- This sheet ends the stator stack of a 20 W servo motor and sets the cross-section that all other sheets of the 35 mm stack follow.
- Datum: motor axis. The stack is also the motor's housing, 20 mm square.
- Rotor: 9.8 across, eight poles, up to 5000 r/min (333 Hz).
- Winding: six coils, one to a tooth, each 27 turns of wire 0.43 over its enamel, on 0.125 film. A 1.0 needle winds them through the slot mouths.
- M2 screws pass on a 22 circle at 45 and 225 degrees; 2 mm dowels at 135 and 315.
- The sheet before it has four pegs, 1.01 across to grip in 1.0 holes and 0.25 high, at 9.9 radius and 30, 150, 210 and 330 degrees.
- Its other face lies flat on a bracket. Stacks are built up one behind another, and this sheet must part each from the next.
- 20,000 a year.

At 333 Hz, solid iron would lose too much to eddy currents, so the stack is built from 0.5 mm electrical steel, M400-50A. All sheets come from one stamping die.

The bore is 10.2, a gap of 0.2 round the rotor. Teeth are 1.6 wide and the slot floors lie 8.35 from the axis, which leaves 1.65 of yoke behind the two slots that face a flat side. At the corners of the other four it is about 1.2. The slot mouth of 2 passes the 1.0 needle; with eight poles it also gives the least cogging.

Screw holes are 2.2 and dowel holes 2.1, in the corners where the slots leave iron.

Where other sheets have half-sheared pegs, this one is pierced by four 1.0 holes. They take the 0.25 pegs of the sheet before, and nothing stands out behind. So it lies flat on the bracket and doesn't lock to the next stack. The same die does this by switching in extra punches for one stroke.

CAD program (FreeCAD, mm):

```python
"""End lamination. Pierced where the others have pegs: it parts one stack from the next in the die, and lies flat on the rear bracket."""

import math
import FreeCAD as App
import Part
from FreeCAD import Vector

FRAME, FRAME_R = 20, 1.5
LAM_T = 0.5
BOLT_R = 11  # screws and dowels pass on a 22 circle
TIE_ANGLES, DOWEL_ANGLES = (45, 225), (135, 315)
M2_CLEAR = 2.2
TEETH = 6
BORE_D, SHOE_R, SLOT_FLOOR, SLOT_CORNER = 10.2, 5.7, 8.35, 0.5
TOOTH_W, SLOT_MOUTH, LAM_DOWEL_D = 1.6, 2, 2.1  # this mouth gives the least cogging with eight poles
LOCK_D = 1
LOCK_R = 9.9
LOCK_ANGLES = (30, 150, 210, 330)


def polar(radius, angle):
    return Vector(radius * math.cos(math.radians(angle)), radius * math.sin(math.radians(angle)), 0)


def slope(angle):
    return math.tan(math.radians(angle))


TIES = [polar(BOLT_R, a) for a in TIE_ANGLES]
DOWELS = [polar(BOLT_R, a) for a in DOWEL_ANGLES]
LOCKS = [polar(LOCK_R, a) for a in LOCK_ANGLES]


def upright_edges(shape):
    return [e for e in shape.Edges if e.BoundBox.ZLength > LAM_T / 2]


def winding_slot():
    """One winding slot about +x, without its mouth."""
    apex = TOOTH_W / 2 / math.sin(math.pi / TEETH)
    half_floor = (SLOT_FLOOR - apex) * slope(180 / TEETH)
    # the slot's sides meet the shoe circle at this angle
    shoe_angle = 180 / TEETH - math.degrees(math.asin(TOOTH_W / 2 / SHOE_R))
    low, high = polar(SHOE_R, -shoe_angle), polar(SHOE_R, shoe_angle)
    floor_low, floor_high = Vector(SLOT_FLOOR, -half_floor, 0), Vector(SLOT_FLOOR, half_floor, 0)
    outline = Part.Wire([
        Part.makeLine(low, floor_low),
        Part.makeLine(floor_low, floor_high),
        Part.makeLine(floor_high, high),
        Part.Arc(high, Vector(SHOE_R, 0, 0), low).toShape(),
    ])
    slot = Part.Face(outline).extrude(Vector(0, 0, LAM_T))
    slot = slot.makeFillet(SLOT_CORNER, [e for e in upright_edges(slot) if e.CenterOfMass.x > SLOT_FLOOR - 0.01])
    return slot.makeFillet(SLOT_CORNER / 2, [e for e in upright_edges(slot) if e.CenterOfMass.x < SHOE_R])


def lamination_blank():
    blank = Part.makeBox(FRAME, FRAME, LAM_T, Vector(-FRAME / 2, -FRAME / 2, 0))
    blank = blank.makeFillet(FRAME_R, upright_edges(blank))
    blank = blank.cut(Part.makeCylinder(BORE_D / 2, LAM_T))
    slot = winding_slot()
    mouth = Part.makeBox(2, SLOT_MOUTH, LAM_T, Vector((BORE_D / 2 + SHOE_R) / 2 - 1, -SLOT_MOUTH / 2, 0))
    for i in range(TEETH):
        for tool in (slot, mouth):
            blank = blank.cut(tool.rotated(Vector(0, 0, 0), Vector(0, 0, 1), i * 360 / TEETH))
    for p in TIES:
        blank = blank.cut(Part.makeCylinder(M2_CLEAR / 2, LAM_T, p))
    for p in DOWELS:
        blank = blank.cut(Part.makeCylinder(LAM_DOWEL_D / 2, LAM_T, p))
    return blank


lamination = lamination_blank()
for p in LOCKS:
    lamination = lamination.cut(Part.makeCylinder(LOCK_D / 2, LAM_T, p))

result = lamination
Part.show(result)
```
